A mobile robot's laser scanner looks out through a slit in its round plastic skirt. Dust and fingers must stay out, and the scanner should not be seen.

- The skirt's inner radius is 295 mm up to 180 mm height; above that it curves inward.
- The slit spans heights 153 to 169 mm and runs 78 degrees to each side of straight ahead.
- Another strip behind the skirt ends at 141 mm height.
- The skirt ends at the axle plane, where it meets a rear cover.
- The scanner works in the near infrared, and the beam must pass at every angle without joints or steps.
- Indoor cleaning agents; 150 a year.

One strip has to cover the whole slit, since a joint would put a blind spot in the scan. I choose 2 mm black acrylic of the grade that passes infrared: dark to the eye, open to the laser.

It is laser-cut flat and bent hot over a drum to 294.9 mm outer radius, which leaves 0.1 mm for glue. Bent cold, its surface would stay stretched by 1/294 = 0.34%, about 10 MPa for good, and acrylic under stress crazes when glue or cleaner reaches it.

The strip spans 144 to 177 mm, so 8 to 9 mm overlap the slit above and below for bonding, while it stays on the straight part of the skirt and clear of the lower strip. It covers 174 degrees, 9 degrees beyond each end of the slit, and ends 15 mm short of the axle plane, clear of the seam.

CAD program (FreeCAD, mm):

```python
"""Lidar window. z = 0 is its lower edge, 144 mm above the floor; Z is the skirt's axis, and -Y points straight ahead."""

import FreeCAD as App
import Part
from FreeCAD import Vector

WALL = 3
GLUE = 0.1
FOOT_R = 298
LIDAR_WINDOW_Z = (144, 177)
BAND_T = 2
BAND_ARC = 174


def foot_strip(low, high):
    outer = FOOT_R - WALL - GLUE
    inner = outer - BAND_T
    height = high - low
    profile = Part.Face(Part.makePolygon([
        Vector(inner, 0, 0),
        Vector(inner, 0, height),
        Vector(outer, 0, height),
        Vector(outer, 0, 0),
        Vector(inner, 0, 0),
    ]))
    band = profile.revolve(Vector(0, 0, 0), Vector(0, 0, 1), BAND_ARC)
    return band.rotated(Vector(0, 0, 0), Vector(0, 0, 1), -90 - BAND_ARC / 2)


result = foot_strip(*LIDAR_WINDOW_Z)
Part.show(result)
```
